The lid of a small hand tool turns on two ball bearings, one each side of a lug on the body. One shaft joins them, and tightening it must load the bearings' inner rings only.

Stack along the axis, from the outer face of the first bearing:
- inner ring, 3 mm bore, 4.3 mm outside, 3 mm wide; its outer ring starts at 4.4 mm and ends flush with it in a flange 8.1 mm across
- spacer, 3.8 mm
- lug, 13 mm, 3 mm bore
- spacer, 2.2 mm
- inner ring, 3 mm
- spacer, 2.2 mm, 3.1 mm bore
- M3 nut, 2.4 mm, then an M3 dome nut with 3.6 mm of thread depth.

The first bearing carries up to 44 N across the axis. The shaft goes in from that side and must be held from there with a screwdriver while the nuts are locked. It is handled with damp hands. The maker needs 4,000 a year.

The stack before the nuts adds up to 27.2 mm, and the nut brings it to 29.6 mm. A 32.2 mm shank puts 2.6 mm of thread into the dome nut and stays 1 mm short of its floor, so the nuts can lock against each other.

The shank is 2.99 mm, a close slip fit in the rings and lug. The last 6 mm is M3 thread, which begins inside the last spacer, clear of both bearings.

Under the 6 mm head is a collar 4.2 mm across and 0.4 mm high. It touches the inner ring alone and holds the head off the turning flange.

The load acts 5.3 mm outside the lug: 44 x 5.3 / 2.62 = 89 MPa, less than half the yield of stainless 303. That steel turns cleanly and resists damp hands. The screwdriver slot, 1 mm wide and deep, is milled after turning.

The model, in CadQuery:

```python
"""Hinge shaft."""

import cadquery as cq

EDGE = 0.4  # chamfer round both ends
HINGE_D = 3
SPACER_D = 4.2
SHAFT_D, SHAFT_L, SHAFT_THREAD, SHAFT_HEAD_D, SHAFT_HEAD_H, SHAFT_NECK = 2.99, 32.2, 6, 6, 2, 0.4
SLOT_W, SLOT_DEPTH = 1, 1  # for a screwdriver

shaft = (
    cq.Workplane("XY")
    .circle(SHAFT_D / 2)
    .extrude(-SHAFT_L)
    .faces("<Z")
    .workplane()
    .circle(HINGE_D / 2)
    .extrude(-SHAFT_THREAD)
    .faces(">Z")
    .workplane()
    .circle(SPACER_D / 2)
    .extrude(SHAFT_NECK)  # bears on the inner ring alone
    .faces(">Z")
    .workplane()
    .circle(SHAFT_HEAD_D / 2)
    .extrude(SHAFT_HEAD_H)
    .faces("<Z or >Z")
    .edges()
    .chamfer(EDGE)
    .faces(">Z")
    .workplane()
    .rect(2 * SHAFT_HEAD_D, SLOT_W)
    .cutBlind(-SLOT_DEPTH)
)

result = shaft
```
